Please design the drum that winds one of the hoist's four lifting belts. All four are to be the same piece, so we need 1,200 a year.

The belt is 15 × 0.6 mm, and 3.67 m of it is wound up when the gripper is docked; 3 m pays out. The full coil may reach 43 mm radius. The belt's inner end carries a block 8 mm deep, 9.9 wide and 15 long, its corners rounded to 3 mm, with a hole for an M3 screw. It must sit opposite the key, because the keys set how the coils match. A lead with a small plug leaves the belt's underside 35° round from the block. Only the belt next to the slip ring is wired, and its lead has to get out sideways.

The shaft is 15 mm, with a key 5 wide and 16 long, round-ended, standing 2 mm proud. Two drums fill 42 mm of shaft, between a 22 mm collar and the inner ring of a 12 × 32 bearing. The hoist plate is 50 mm from the axis.

The drive peaks at 34 N m over four drums. Clean room.

Turned from 6061-T6 bar. The key decides whether aluminium will do: 34 / 4 = 8.5 N m at 7.5 mm radius is 1,130 N, and on 11 × 2 mm of straight key flank that gives 52 MPa, which it bears easily.

- **Core, 64 mm:** 3.67 m of 0.6 mm belt wound on it reaches 41.5 mm radius, which leaves 1.5 mm for a loose coil. About three turns stay on at full stroke, so their friction relieves the end block.
- **Flanges, 90 mm across and 2 mm thick:** they stand 2 mm above the largest coil and clear the hoist plate by 5 mm. The groove is 16 mm wide, half a millimetre more than the belt on each side.
- **Pocket, 8 mm deep, opposite the keyway:** its walls take the block's pull, and the M3 screw only keeps it in.
- **Hub, 18 mm across, 1 mm proud:** it touches only the bearing's inner ring, and keeps neighbouring flanges apart.
- **An 8 mm hole at the core's edge**, 35° round from the pocket, lets the wired belt's lead and plug out. All four belts wind the same way round the shaft, but the two drums at its other end sit turned end for end. Their belts run from the pocket away from the hole, and there a lead would be crushed on the solid core: cut the three unwired leads off flush before winding.

The model, in build123d:

```python
"""Drum."""

import math
from functools import cache
from typing import NamedTuple
from build123d import *

X, Y, Z = Vector(1, 0, 0), Vector(0, 1, 0), Vector(0, 0, 1)
CUT = Mode.SUBTRACT
SHAFT_D = 15
DRUM_L = 21
DRUM_CORE_R = 32
DRUM_R = 45
BELT_W = 15
BELT_BLOCK = (8, 5)  # depth and half the width of the pocket for the block that is swaged on a belt's inner end
LEAD_HOLE = 35
PITCH = {3: 0.5, 4: 0.7, 5: 0.8, 6: 1, 8: 1.25}
KEYS = {25: (8, 4, 3.3), 20: (6, 3.5, 2.8), 15: (5, 3, 2.3), 10: (3, 1.8, 1.4)}  # DIN 6885 by shaft: width, depth in shaft and hub


def pm(v):
    return -v, v


def polar(r, degrees):
    return r * math.cos(math.radians(degrees)), r * math.sin(math.radians(degrees))


def on(at, z=Z, x=None):
    """The place at a point whose own z and x point the given ways."""
    return Location(Plane(origin=at, x_dir=x if x is not None else (Y if abs(z.X) > 0.9 else X - z * z.X), z_dir=z))


def span(v):
    return sorted(v) if isinstance(v, tuple) else pm(v)


def block(x, y, z, r=0, along=Axis.Z, mode=Mode.ADD):
    """A pad or pocket between limits (one number: to each side), with its corners rounded along one axis."""
    limits = [span(v) for v in (x, y, z)]
    with BuildPart(mode=Mode.PRIVATE) as pad:
        with Locations(tuple((a + b) / 2 for a, b in limits)):
            Box(*(b - a for a, b in limits))
        if r:
            fillet(pad.edges().filter_by(along), r)
    add(pad.part, mode=mode)


def boss(d, z, at=((0, 0, 0),), way=Z, mode=Mode.ADD):
    """Round bosses from z[0] to z[1] along the way, at points or places."""
    with Locations(*[(p if isinstance(p, Location) else on(p, way)) * Pos(0, 0, sum(z) / 2) for p in at]):
        Cylinder(d / 2, abs(z[1] - z[0]), mode=mode)


def bore(d, z, at=((0, 0, 0),), way=Z):
    boss(d, z, at, way, CUT)


def outline(corners, plane=Plane.XY):
    """A sketch through corners (u, v) or (u, v, radius)."""
    with BuildSketch(plane, mode=Mode.PRIVATE) as sketch:
        with BuildLine():
            Polyline(*[c[:2] for c in corners], close=True)
        make_face()
        for u, v, r in (c for c in corners if len(c) > 2):
            fillet(sketch.vertices().sort_by_distance((u, v, 0))[0], r)
    return sketch.sketch


def turned(*corners, mode=Mode.ADD):
    """A profile of (radius, z), revolved about z."""
    revolve(outline(corners, Plane.XZ), Axis.Z, mode=mode)


def keyed_bore(d, z, tight=0):
    width, _, deep = KEYS[d]
    bore(d - tight, z)
    block((0, d / 2 + deep), width / 2, z, mode=CUT)


class Screws(NamedTuple):
    """A set of like screws. It gives the holes of both pieces, and the screws' places."""
    kind: str
    size: int
    length: float
    grip: float  # from under the head to the thread
    seats: list
    sink: float = 0  # depth of the counterbore
    through: bool = False
    black: bool = False

    def at(self, *places):
        return self._replace(seats=[place * seat for place in places for seat in self.seats])

    def seen_from(self, place):
        return self.at(place.inverse())

    def turned(self, degrees):
        return self._replace(seats=[seat * Rot(0, 0, degrees) for seat in self.seats])


def screws(kind, size, length, grip, points, way, **words):
    """way is where the shanks point: a direction, or a function of the point."""
    return Screws(kind, size, length, grip, [on(p, -(way(p) if callable(way) else way)) for p in points], **words)


def tapped(*sets, spare=3):
    """Threads at the major diameter; a blind one runs 2 pitches past the screw, and its drill some spare pitches more."""
    for s in sets:
        end = s.length + (8 if s.through else 2 * PITCH[s.size])
        bore(s.size, (-end, -s.grip), s.seats)
        if not s.through:
            bore(round(s.size - PITCH[s.size] + 0.01, 1), (-end - spare * PITCH[s.size], -end), s.seats)


CAP = "Cap screw"
BELT_LEADS = Pos(*polar(DRUM_CORE_R - 2, 180 + LEAD_HOLE), 0)
BELT_END_SCREW = screws(CAP, 3, 10, 4, [(BELT_BLOCK[0] - 4 - DRUM_CORE_R, 0, BELT_W / 2 + 2.5)], X, sink=4)  # in reach once the belt is wound right off


@cache
def make_drum():
    with BuildPart() as p:
        turned((0, 0), (DRUM_R, 0), (DRUM_R, 2), (DRUM_CORE_R, 2), (DRUM_CORE_R, BELT_W + 3), (DRUM_R, BELT_W + 3), (DRUM_R, DRUM_L - 1), (9, DRUM_L - 1), (9, DRUM_L), (0, DRUM_L))
        keyed_bore(SHAFT_D, (0, DRUM_L))
        block((-DRUM_CORE_R, BELT_BLOCK[0] - DRUM_CORE_R), BELT_BLOCK[1], (2, BELT_W + 3), 3, Axis.X, CUT)  # takes the pull of the belt's end block
        tapped(BELT_END_SCREW)
        bore(8, (0, DRUM_L), [BELT_LEADS])  # the belt's lead and plug come out here
    return p.part


result = make_drum()
```
